Between a piston and the breakaway head of a robot collision sensor goes one piece that lets the head tilt 4° any way and twist a full turn, without canting or turning the piston. All heights are from the tilt centre, plus toward the piston.

The head has a spherical socket, 24 mm across, with a straight 24 mm wall above the centre up to +1 and a 12 mm grease pocket at its bottom. The piston offers a 35 mm bore that begins at +4. In it a needle thrust bearing, 20 to 35 mm, runs directly on this piece at +6. A 9 mm stub on the piston's axis reaches down to +1.5. It carries a 6 × 2 mm O-ring, which must hold this piece and the needles during assembly.

The load is 7,080 N at rest and 19.7 kN in a crash. Everything is greased. We build 300 sensors a year, with one piece in each.

One face is a needle raceway and the other a sliding ball, so I use 100Cr6, turned, hardened through to 60 HRC and ground.

The nose is a 23.96 mm ball, 0.04 mm under its socket. On its projected area, less the grease pocket, the resting load is only 7,080/338 = 21 MPa. It is cut flat 11 mm below the centre, over the grease pocket. Behind the ball's equator the shank is 0.1 mm smaller in radius, so that it clears the socket's straight wall in a tilt.

The disc behind it is 3 mm thick and 34.96 mm wide, a running fit in the piston's bore. One dressed wheel grinds nose and rim together, which keeps them concentric.

A 9.4 mm hole in the back takes the stub. The O-ring is 10 mm outside, so it grips there and keeps the disc in. A 3 mm hole through the nose vents the stub's hole.

The model, in OpenSCAD:

```openscad
// Thrust disc. The head tilts on its ball nose; its back runs on the needles, so that a twist doesn't drag the piston round. Origin: the ball's centre.

$fn = 180;
eps = 0.01;

EDGE = 0.4;
ROOT_R = 0.8;  // inside corners of hardened pieces
HSS_POINT = 118;
PIVOT_D = 24;
PIVOT_PLAY = 0.04;  // running clearance, off the nose
NOSE_WAIST = 0.1;  // behind the ball's equator, to clear the socket's wall in a tilt
DISC_D = 35;
DISC_PLAY = 0.04;
DISC_T = 3;
NOSE_L = 3;
NOSE_TIP = 11;
ROD_GLAND_D = 9.4;
STUB_L = 5.5;
STUB_VENT_D = 3;

function point_length(d, angle) = d / 2 / tan(angle / 2);

// A drilled hole down from z = 0 with a countersunk mouth.
module hole(d, depth, mouth = EDGE, point = HSS_POINT) {
    rotate_extrude()
        polygon([
            [0, eps],
            [d / 2 + mouth + eps, eps],
            [d / 2, -mouth],
            [d / 2, -depth],
            [0, -depth - point_length(d, point)]
        ]);
}

module thrust_disc_section() {
    nose = (PIVOT_D - PIVOT_PLAY) / 2;
    rim = (DISC_D - DISC_PLAY) / 2;
    top = NOSE_L + DISC_T;
    shank = nose - NOSE_WAIST;

    intersection() {
        circle(nose);
        translate([0, -NOSE_TIP])
            square([rim, NOSE_TIP + NOSE_L]);
    }
    polygon([
        [0, 0],
        [shank, 0],
        for (a = [180:-5:90])
            [shank + ROOT_R + ROOT_R * cos(a), NOSE_L - ROOT_R + ROOT_R * sin(a)],
        [rim - EDGE, NOSE_L],
        [rim, NOSE_L + EDGE],
        [rim, top - EDGE],
        [rim - EDGE, top],
        [0, top]
    ]);
}

difference() {
    rotate_extrude()
        thrust_disc_section();
    translate([0, 0, NOSE_L + DISC_T])
        hole(ROD_GLAND_D, STUB_L);
    translate([0, 0, -NOSE_TIP - eps])
        cylinder(d = STUB_VENT_D, h = NOSE_TIP + NOSE_L + DISC_T + 2 * eps);
}
```
